- Job: the front, top and rear skin of a drone dock's end pedestal, in rain and sun.
- Datum: middle of the lower edge of the pedestal's upright inner wall; x runs outward.
- The inner wall is 2 mm thick. Its outline is 223 half-wide at the foot, leans in 17.5° each side and ends 366 up with R18 corners. The skin butts on its outer face, flush with that outline.
- The wall's 2 mm foot runs outward from a bend of 2 mm inside radius.
- Up to 45.5 mm high, wall and foot run on past the skin, to 333 each side. The wall's top edge there is folded outward as a 2 mm flange, which meets the skin's outside as far as x = 45 and is welded to it.
- A removable cover closes the outer side. Its face leans inward 8° from x = 120 at the foot, and the skin ends flush with it.
- The skin is permanently joined to wall and foot and helps to stiffen them.
- 600 a year.

One strip can go up the front, over the top and down the rear, so the skin itself has no seam. I cut it from 1.5 mm stainless 304, just under a metre long, and weld it on before powder coating.

The two top corners are rolled to 18 mm outside, to match the wall. The outer edge is cut to the cover's 8° lean: the strip is about 118 mm wide at the foot and 67 mm at the top. Laser cutting gives that taper without extra work. It also leaves the outer edge sharp, and hands meet that edge at the cover, so I have both its corners broken by 0.3 mm before coating. The program gives that size and draws the edge square.

At each lower end the corner next to the wall is cut off at 45°, so that the strip clears the bend between wall and foot and seats on both. The cut is 2 mm each way, as much as the bend's inside radius, and leaves a gap of at most 0.6 mm beside the bend; 4 mm would leave a hole up to 2 mm wide. Water on the foot could run into the pedestal there, so the weld that joins the strip to wall and foot runs across the gap and closes it before coating.

CAD program (build123d, mm):

```python
"""Pedestal band."""

import math
from functools import cache
from build123d import *

def sin(degrees):
    return math.sin(math.radians(degrees))


def cos(degrees):
    return math.cos(math.radians(degrees))


def tan(degrees):
    return math.tan(math.radians(degrees))


THIN = 1.5
SHEET = 2
PED_THICK = 120
PED_H = 366
PED_FOOT_Y = 223
PED_LEAN, PED_SLOPE, PED_R = 8, 17.5, 18
EDGE_BREAK = 0.3  # taken off both corners of the outer edge before coating; not drawn
Y = Vector(0, 1, 0)
COVER_FACE = Plane((PED_THICK, 0, 0), x_dir=Y, z_dir=(cos(PED_LEAN), 0, sin(PED_LEAN)))


def strip(path, t, radius=None):
    """The section of a bent sheet whose metal lies to the left of path. The inside radius is t unless given."""
    points = [Vector(p) for p in path]
    ways = [(b - a).normalized() for a, b in zip(points, points[1:])]
    left = [Vector(-w.Y, w.X) for w in ways]
    back = [points[0] + left[0] * t, *(p + (m + n) * (t / (1 + m.dot(n))) for p, m, n in zip(points[1:], left, left[1:])), points[-1] + left[-1] * t]
    with BuildSketch() as section:
        Polygon(*points, *back[::-1], align=None)
        for p, q, before, after in zip(points[1:], back[1:], ways, ways[1:]):
            outer, inner = (p, q) if before.cross(after).Z > 0 else (q, p)
            fillet(section.vertices().sort_by_distance(outer)[0], (radius or t) + t)
            fillet(section.vertices().sort_by_distance(inner)[0], radius or t)
    return section.sketch


def pedestal_y(z):
    return PED_FOOT_Y - z * tan(PED_SLOPE)


@cache
def make_pedestal_band():
    """Front, top and rear of a pedestal, bent from one strip."""
    low, top = SHEET + THIN * sin(PED_SLOPE), pedestal_y(PED_H)
    with BuildPart() as band:
        with BuildSketch(Plane.YZ.offset(SHEET)):
            add(strip([(pedestal_y(low), low), (top, PED_H), (-top, PED_H), (-pedestal_y(low), low)], THIN, PED_R - THIN))
        extrude(amount=PED_THICK)
        split(bisect_by=COVER_FACE, keep=Keep.BOTTOM)
        with BuildSketch(Plane.XZ):  # clears the foot's bend
            Polygon((0, 0), (3 * SHEET, 0), (0, 3 * SHEET), align=None)
        extrude(amount=PED_FOOT_Y, both=True, mode=Mode.SUBTRACT)
    return band.part


result = make_pedestal_band()
```
